This hub ties a brake disc to the tail of a motor shaft while letting the disc slide a few tenths of a millimetre as its linings wear. Distances run rearward from the hub's front end. The shaft is 15 mm, with a 5 × 5 × 20 key that stands 2 mm proud, and circlips hold the hub at 0 and 24. A magnet and an armature with 29 mm bores surround it as far as 14.75. The disc, 1.9 mm of steel, lies at 17.25 to 19.15, and its opening will be cut to suit. A fixed plate with a 46 mm bore follows at 21.65 to 26.15. The brake holds up to 21 N m, and play between hub and disc may be 0.5°. The disc is put on from the rear. Make 3,000 a year.

The disc must slide but hardly turn. A hexagon 38 mm across flats does this and needs only plain milling. With 0.08 mm of clearance in the disc it turns 0.46° in all.

The corners are turned down to 43 mm, 1.5 mm clear of the fixed plate. The hexagon is 8 mm long and starts at 16, which keeps it 1.25 mm behind the armature. Its rear edge is tapered by 3.5 mm over 2 mm to lead the disc on.

In front, a 25 mm neck runs through the magnet with 2 mm to spare and keeps 2.7 mm of wall over the keyway. The key presses with 2.8 kN on 2 × 15 mm, about 93 MPa. C45 takes that with a wide margin. The hub is turned from bar, milled and broached.

The part in build123d (millimetres):

```python
"""Brake hub."""

from build123d import *

CAST_R = 0.8  # radius of the inside corner where the neck meets the hexagon
HEX_AF = 38
HEX_TURNED_D = 43
HEX_L = 8
BRAKE_HUB_L, BRAKE_NECK_D = 24, 25
BRAKE_HUB_BREAK, BRAKE_HUB_LEAD = 0.3, (3.5, 2)  # the rear edge leads the disc on: across, along
HUB_SEAT_D = 15
KEY_SIZES = {8: (7, 4, 3.3), 5: (5, 3, 2.3), 3: (3, 1.8, 1.4)}  # DIN 6885, by width: height, depth in the shaft, depth in the hub
KEY_B, BRAKE_KEY_B, RESOLVER_KEY_B = KEY_SIZES


def outline(points, plane=Plane.XY):
    """A face through points (u, v); a third number rounds that corner."""
    with BuildSketch(plane) as face:
        Polygon(*[p[:2] for p in points], align=None)
        for p in points:
            if len(p) > 2:
                fillet(face.vertices().sort_by_distance((*p[:2], 0))[0], p[2])
    return face.sketch


def section(points):
    """The half section of a round piece, through points (r, z)."""
    return outline(points, Plane.XZ)


def hub_keyway(bore, width, length):
    """From the axis toward +X, right through a hub that stands on z = 0."""
    return Box(bore / 2 + KEY_SIZES[width][2], width, length, align=(Align.MIN, Align.CENTER, Align.MIN), mode=Mode.PRIVATE)


NECK_L = BRAKE_HUB_L - HEX_L
BRAKE_HUB_NECK = [(BRAKE_NECK_D / 2 - BRAKE_HUB_BREAK, 0), (BRAKE_NECK_D / 2, BRAKE_HUB_BREAK), (BRAKE_NECK_D / 2, NECK_L, CAST_R), (HEX_TURNED_D / 2, NECK_L)]
BRAKE_HUB_RIM = [(HEX_TURNED_D / 2, BRAKE_HUB_L - BRAKE_HUB_LEAD[1]), (HEX_TURNED_D / 2 - BRAKE_HUB_LEAD[0], BRAKE_HUB_L)]

bore, e = HUB_SEAT_D / 2, BRAKE_HUB_BREAK
with BuildPart() as hub:
    revolve(section([(bore, e), (bore + e, 0), *BRAKE_HUB_NECK, *BRAKE_HUB_RIM, (bore + e, BRAKE_HUB_L), (bore, BRAKE_HUB_L - e)]), Axis.Z)
    with BuildSketch():
        RegularPolygon(HEX_AF / 2, 6, major_radius=False)
    extrude(amount=BRAKE_HUB_L, mode=Mode.INTERSECT)
    add(hub_keyway(HUB_SEAT_D, BRAKE_KEY_B, BRAKE_HUB_L), mode=Mode.SUBTRACT)

result = hub.part
```
